- Lower plate of a closed box boom that carries a hanging robot arm. Lengths are from the boom's tip, widths from its middle.
- Boom: 3,000 long, 450 high. Two webs stand on this plate, their outer faces 217 mm from the middle.
- Underneath, a mounting pad for the arm, 380 wide, lies from 10 to 425 mm, and the column's flange from 1,980 to 2,725.
- Between them hangs a cable duct, 200 wide. It takes M6 screws at 565, 1,205 and 1,845 mm, 116 mm to each side.
- Bending at the column's edge: 11 kN m at rest, 14 at peak.
- The box is otherwise airtight once built.
- Welding spatter and dust all round. Yearly: 200.

At peak the plate carries 14 kN m / 0.44 m = 32 kN of thrust. Over 450 x 10 mm that is 7 MPa, so strength is no issue. The plate is there for stiffness, and to give pad and flange a sound base.

A wide flat of S355 comes at 450 x 10 and is only sawn to 3,000 mm, so there is no profile to cut. At 450 it stands 8 mm proud of each web, which leaves a ledge for an outside fillet weld.

The duct's six M6 threads go straight into the plate; 10 mm gives ten turns. One 10 mm hole at 1,205 mm, on the middle line, lets the box breathe as it warms and cools. It lies inside the duct, out of the spatter. There are no cable openings: the cables run below, and the plate stays whole where it is pressed.

CAD program (CadQuery, mm):

```python
"""Boom bottom. x runs along the boom from the plate's middle, with the tip at x = -1500; the underside is z = -5.
BOOM_Y0, BOOM_Y1, DUCT_Y0 and DUCT_Y1 count from a point 2465 from the tip."""

import cadquery as cq

PLATE_T = 10
BOOM_Y0 = -2465
BOOM_Y1 = 535
BOOM_W = 450
BOOM_L = BOOM_Y1 - BOOM_Y0
BOOM_Y = (BOOM_Y0 + BOOM_Y1) / 2
BOOM_VENT_D = 10
DUCT_Y0 = -1960
DUCT_Y1 = -560
DUCT_W = 200
DUCT_LIP = 28
DUCT_SCREW_YS = (-640, 0, 640)


def spaced(count, pitch):
    return [(k - (count - 1) / 2) * pitch for k in range(count)]


DUCT_Y, DUCT_SCREW_XS = (DUCT_Y0 + DUCT_Y1) / 2, spaced(2, DUCT_W + DUCT_LIP + 4)

result = (
    cq.Workplane("XY")
    .box(BOOM_L, BOOM_W, PLATE_T)
    .faces(">Z")
    .workplane(origin=(DUCT_Y - BOOM_Y, 0, 0))
    .hole(BOOM_VENT_D)
    .faces(">Z")
    .workplane(origin=(DUCT_Y - BOOM_Y, 0, 0))
    .pushPoints([(y, x) for y in DUCT_SCREW_YS for x in DUCT_SCREW_XS])
    .hole(6)
)
```
